A robot's turret must be stopped by force if its control fails. Your part is the dog that turns with the turret and runs against a pin on the base.

Measure radii from the turning axis and depths from the turret's flat underside. The turret offers four M10 threads, 13.5 mm deep, at radius 201, at ±6° and ±17° from the dog's middle. A reducer case of radius 184 hangs inside them and turns along. The pin is 30 mm thick at its head and stands at radius 268. When it leans at the end of its travel, 26° away from the dog, the side of its head that the dog meets covers depths of about 21 to 41 mm. The base's top lies 75 mm down.

The drive can push with 4,900 Nm, and turns the robot at up to 175° a second with 80 kg as far as 1.5 m out. The dog should take up little angle at the pin, since that is lost travel. Splashed water and oil; 400 a year.

At the pin, 4,900 Nm is 4,900 / 0.268 = 18.3 kN. I mill the dog from one block of C45, 40 mm deep, and paint it.

Outside the foot only a 20 mm blade remains, at 20 to 40 mm depth, where it meets the pin's head. It tapers to a nose, so it is narrow at the pin and 52 mm wide at its root. There the bending stress is 18,300 × 42 / (20 × 52² / 6) = 85 MPa.

The leaning pin also pushes the blade up, with as much as 18.3 × tan 26° = 8.9 kN if oil leaves no friction. That adds 8,900 × 42 / (52 × 20² / 6) = 108 MPa. The sum, 193 MPa, is below the 305 MPa or so at which normalised C45 yields. A 12 mm blade would be too thin: its two stresses would be 142 and 300 MPa, or 442 together.

The force acts 67 mm outside the screws and so also twists the foot. Friction may not hold that. The outer screws then take about 11 kN each, or 190 MPa of shear on 58 mm², so they are class 12.9. Their heads are sunk in 11 mm counterbores.

These sums cover the drive's push alone. A turret that runs in at full speed hits harder: 80 kg at 1.5 m and 175° a second move at 4.6 m/s and bring 80 × 4.6² / 2 = 850 J, without the arm's own mass. I have not shown that the dog holds such a blow. It must be tried on a robot at full speed and load before the series, and dog and pin must be replaced after every such hit.

The inner edge follows radius 187, 3 mm clear of the reducer. Two side ears carry an M10 thread each.

The model, in build123d:

```python
"""Stop dog. z is the turning axis; the turret's underside is at z = 272, and depths run down from there. The dog points to -x."""

import math
from dataclasses import dataclass, field
from build123d import *

DRAFT = 1.2
STOCK = 3  # on machined faces of castings
PITCH = {3: 0.5, 4: 0.7, 5: 0.8, 6: 1, 8: 1.25, 10: 1.5, 12: 1.75, 16: 2, 20: 2.5}
TAP_DRILL = {3: 2.5, 4: 3.3, 5: 4.2, 6: 5, 8: 6.8, 10: 8.5, 12: 10.2, 16: 14, 20: 17.5}
CLEAR = {3: 3.4, 4: 4.5, 5: 5.5, 6: 6.6, 8: 9, 10: 11, 12: 13.5, 16: 17.5, 20: 24}


def polar(r, angle, centre=(0, 0)):
    return centre[0] + r * math.cos(math.radians(angle)), centre[1] + r * math.sin(math.radians(angle))


def grid(xs, ys):
    return [(x, y) for x in xs for y in ys]


def corners(*points):
    """An outline is a list of circles (x, y, r), anticlockwise, joined by tangents; r < 0 is a hollow. This gives it from corners (x, y, radius)."""
    circles = []
    for before, (x, y, r), after in zip(points[-1:] + points, points, points[1:] + points[:1]):
        a, b = (Vector(p[0] - x, p[1] - y).normalized() for p in (before, after))
        centre = Vector(x, y) + (a + b) * (r / abs(a.cross(b).Z))
        circles.append((centre.X, centre.Y, math.copysign(r, b.cross(a).Z)))
    return circles


def oblong(x0, x1, y0, y1, r):
    return corners((x0, y0, r), (x1, y0, r), (x1, y1, r), (x0, y1, r))


def arcs(outline, inset=0):
    """The outline's arcs in turn: centre, signed radius, start and end."""
    circles, ways = [(Vector(x, y), r - inset) for x, y, r in outline], []
    for (a, ra), (b, rb) in zip(circles, circles[1:] + circles[:1]):
        angle = math.atan2((b - a).Y, (b - a).X) - math.acos((ra - rb) / (b - a).length)
        ways.append(Vector(math.cos(angle), math.sin(angle)))
    return [(c, r, c + ways[k - 1] * r, c + ways[k] * r) for k, (c, r) in enumerate(circles)]


def face_of(outline, inset=0):
    with BuildSketch() as sketch:
        if len(outline) == 1:
            with Locations(outline[0][:2]):
                Circle(outline[0][2] - inset)
        else:
            bends = arcs(outline, inset)
            with BuildLine():
                for before, (_, _, start, end) in zip(bends[-1:] + bends, bends):
                    Line(before[3], start)
                    TangentArc(start, end, tangent=start - before[3])
            make_face()
    return sketch.face()


AXES = {"X": Axis.X, "Y": Axis.Y, "Z": Axis.Z}


def plane(axis, level):
    """The sketch plane across an axis: (y, z), (x, z) or (x, y)."""
    return {"X": Plane.YZ.offset(level), "Y": Plane.XZ.offset(-level), "Z": Plane.XY.offset(level)}[axis]


def block(outline, axis, start, end, edge=0, draft=DRAFT, inset=0):
    """The outline drawn along an axis with draft; edge rounds its far end."""
    with BuildPart() as body:
        near = plane(axis, start) * face_of(outline, inset)
        if draft:
            loft([near, plane(axis, end) * face_of(outline, inset + abs(end - start) * math.tan(math.radians(draft)))], ruled=True)
        else:
            extrude(near, end - start, dir=AXES[axis].direction)
        if edge:
            fillet(body.faces().sort_by(AXES[axis])[-1 if end > start else 0].edges(), edge)
    return body.part


def prism(outline, axis, start, end, edge=0, inset=0):
    return block(outline, axis, start, end, edge, 0, inset)


def broken(profile, size):
    """A turned section (r, z) with its square outer corners chamfered."""
    turn = sum(a[0] * b[1] - a[1] * b[0] for a, b in zip(profile, profile[1:] + profile[:1]))
    points = []
    for before, p, after in zip(profile[-1:] + profile, profile, profile[1:] + profile[:1]):
        a, b = Vector(before) - Vector(p), Vector(after) - Vector(p)
        c = min(size, math.floor(4 * min(a.length, b.length)) / 10)
        if c and p[0] and abs(a.dot(b)) < 1e-6 and b.cross(a).Z * turn > 0:
            points += [tuple(Vector(p) + way.normalized() * c)[:2] for way in (a, b)]
        else:
            points.append(p)
    return points


def turned(profile, lead=0.5):
    """The section (r, z) revolved about z, with lead-in chamfers."""
    with BuildPart() as body:
        with BuildSketch(Plane.XZ):
            with BuildLine():
                Polyline(*broken(profile, lead), close=True)
            make_face()
        revolve(axis=Axis.Z)
    return body.part


def spot(way, level, at=(0, 0)):
    """A place on the face that looks toward way ("+Z", "-Y", ...), with z out of it."""
    sketch = plane(way[1], level)
    return Plane(sketch.from_local_coords(at), x_dir=sketch.x_dir, z_dir=AXES[way[1]].direction * int(way[0] + "1")).location


@dataclass
class Flat:
    """A milled face: the stock over it goes, within the outline."""
    way: str
    level: float
    outline: list
    stock: float = STOCK
    frame: Location = field(default_factory=Location)

    def cutters(self):
        return [self.frame * prism(self.outline, self.way[1], self.level, self.level + int(self.way[0] + "1") * (self.stock + 1))]


@dataclass
class Holes:
    """Holes from a face: "drill", "flat" (bottomed), "ream" or "tap". sunk: diameter and height of a spot face or counterbore over it;
    fine: the pitch of a fine thread; passage: how deep the tap drill goes on."""
    way: str
    level: float
    points: list
    d: float
    depth: float
    kind: str = "drill"
    sunk: tuple = None
    frame: Location = field(default_factory=Location)
    fine: float = 0
    passage: float = 0

    def pitch(self):
        return self.fine or PITCH[self.d]

    def places(self, lift=0):
        return [self.frame * spot(self.way, self.level, p) * Pos(0, 0, lift) for p in self.points]

    def drilled(self):
        """The drill's diameter, and the depth that its full diameter reaches."""
        if self.kind == "tap":
            return self.d - self.fine if self.fine else TAP_DRILL[self.d], max(self.depth + 2 * self.pitch(), self.passage)
        return (self.d - 0.2, self.depth + 1) if self.kind == "ream" else (self.d, self.depth)

    def cutters(self):
        drill, deep = self.drilled()
        section = [(0, -deep - (0 if self.kind == "flat" else 0.3 * drill)), (drill / 2, -deep)]
        if drill < self.d:
            section += [(drill / 2, -self.depth), (self.d / 2, -self.depth)]
        section += [(self.d / 2, 0)] + ([(self.sunk[0] / 2, 0), (self.sunk[0] / 2, self.sunk[1]), (0, self.sunk[1])] if self.sunk else [(0, 0)])
        hole = turned(section, 0)
        return [place * hole for place in self.places()]

    def threads(self):
        return [{"male": False, "d": self.d, "pitch": self.pitch(), "from": tuple(a.position), "to": tuple(b.position)} for a, b in zip(self.places(), self.places(-self.depth))]


def tapped(way, level, points, d, depth, **more):
    return Holes(way, level, points, d, depth, "tap", **more)


def cutters(features):
    return [cutter for feature in features.values() for cutter in feature.cutters()]


SKIRT_Z = 272
DOG_R = 201
DOG_BOLTS = [polar(DOG_R, 180 + turn) for turn in (-17, -6, 6, 17)]


@dataclass
class Slab:
    outline: list
    levels: tuple
    cuts: dict


DOG_SIDE = [(-176, 74, 3), (-200, 74, 8), (-200, 98, 6), (-226, 98, 6), (-226, 26, 8)]
STOP_DOG = Slab([(0, 0, -187), *corners((-187, 0, 1), *DOG_SIDE, (-294, 0, 6), *((x, -y, r) for x, y, r in DOG_SIDE[::-1]))[1:]], (SKIRT_Z - 40, SKIRT_Z), {
    "blade": Flat("+Z", SKIRT_Z - 20, oblong(-300, -224, -112, 112, 10), 20),  # one piece with the block, not screwed on; thicker than the ears, since the leaning pin also pushes it up
    **{f"{name} ear": Flat("+Z", SKIRT_Z - 28, oblong(-240, -160, *sorted((side * 72, side * 112)), 10), 28) for name, side in (("near", -1), ("far", 1))},
    "ears": tapped("+Z", SKIRT_Z - 28, grid((-213,), (-86, 86)), 10, 15),
    "screws": Holes("-Z", SKIRT_Z - 29, DOG_BOLTS, CLEAR[10], 30, sunk=(17.5, 11)),
})
slab = STOP_DOG

with BuildPart() as piece:
    add(prism(slab.outline, "Z", *slab.levels))
    add(cutters(slab.cuts), mode=Mode.SUBTRACT)

result = piece.part
```
